Water in a cleaning robot's tank stands against a thin piezo mesh plate, 13.8 mm across and 0.65 mm thick, which turns it to mist at 110 kHz. The part seals the plate's edge to the tank yet leaves it free to vibrate. On the wet side lies a flat wall with a 9 mm hole on the plate's axis; on the dry side a rigid holder has a seat 15.4 mm wide whose floor ends 2.0 mm from that wall. Two thin wires leave the plate's dry face to one side. The water's head is only 0.006 bar, and 120,000 pieces are needed each year.

The plate needs a seal on its wet face and a soft grip everywhere else. Silicone stays soft in water and damps the plate less than a hard clamp would. It is moulded as one ring, which strips off the core that forms its inner groove.

The groove is 0.65 mm wide and 13.8 mm across, the plate's own size. Lips reach in to a 10 mm bore, so they overlap the plate's edge by 1.9 mm and leave its middle free. Before it is squeezed, that bore also clears the tank's 9 mm hole.

The ring is 2.5 mm thick in a 2.0 mm space. The plate doesn't give, so the two lips on it are squeezed by 0.5 / 1.85 = 27%. Its outside is 15 mm, which leaves 0.2 mm all round for the rubber to bulge. That gap takes 19 mm³, but the squeeze displaces 98 mm² x 0.5 mm = 49 mm³. The other 30 mm³ bulges inward and narrows the bore to about 8.5 mm, so the wet lip then stands some 0.25 mm over the edge of the tank's hole. The plate's middle stays free over those 8.5 mm. A 2 mm wide notch lets the wires out and opens the ring on its dry side only. The wet lip, 0.8 mm thick, is unbroken.

The part in build123d (millimetres):

```python
"""Atomiser ring. Soft silicone ring that grips the plate's edge; the holder squeezes it on the tank."""

from build123d import *

DRAFT = 1.0
ATOMISER_D = 13.8
RING_D = 15
RING_T = 2.5


def prism(outline, z0, z1, taper=DRAFT):
    """An outline raised from z0 to z1, up or down; it narrows by the taper on its way."""
    way = Vector(0, 0, z1 - z0)
    solids = [Solid.extrude(Pos(0, 0, z0) * face, way) for face in outline.faces()]
    if taper:
        root = Plane((0, 0, z0), z_dir=way)
        solids = [s.draft([f for f in s.faces() if f.bounding_box().size.Z > 0.01], root, taper) for s in solids]
    return Part(solids)


def block(x0, x1, y0, y1, z0, z1, taper=0):
    return prism(Pos((x0 + x1) / 2, (y0 + y1) / 2) * Face.make_rect(abs(x1 - x0), abs(y1 - y0)), z0, z1, taper)


def rounded(profile):
    """A closed outline through these corners; a third figure is a corner's radius."""
    with BuildSketch() as outline:
        Polygon(*[corner[:2] for corner in profile], align=None)
        for x, y, r in (corner for corner in profile if len(corner) == 3):
            fillet(outline.vertices().sort_by_distance((x, y))[0], r)
    return outline.sketch


def turned(profile, arc=360):
    """A closed (radius, height) profile revolved about z."""
    with BuildPart() as part:
        with BuildSketch(Plane.XZ):
            add(rounded(profile))
        revolve(axis=Axis.Z, revolution_arc=arc)
    return part.part


r, groove_r = RING_D / 2, ATOMISER_D / 2
with BuildPart() as ring:
    add(turned([(5, 0), (r, 0), (r, RING_T), (5, RING_T), (5, 1.45), (groove_r, 1.45), (groove_r, 0.8), (5, 0.8)]))
    add(block(-1, 1, -r - 1, -4, 1.15, RING_T), mode=Mode.SUBTRACT)  # the leads leave through the dry lip

result = ring.part
```
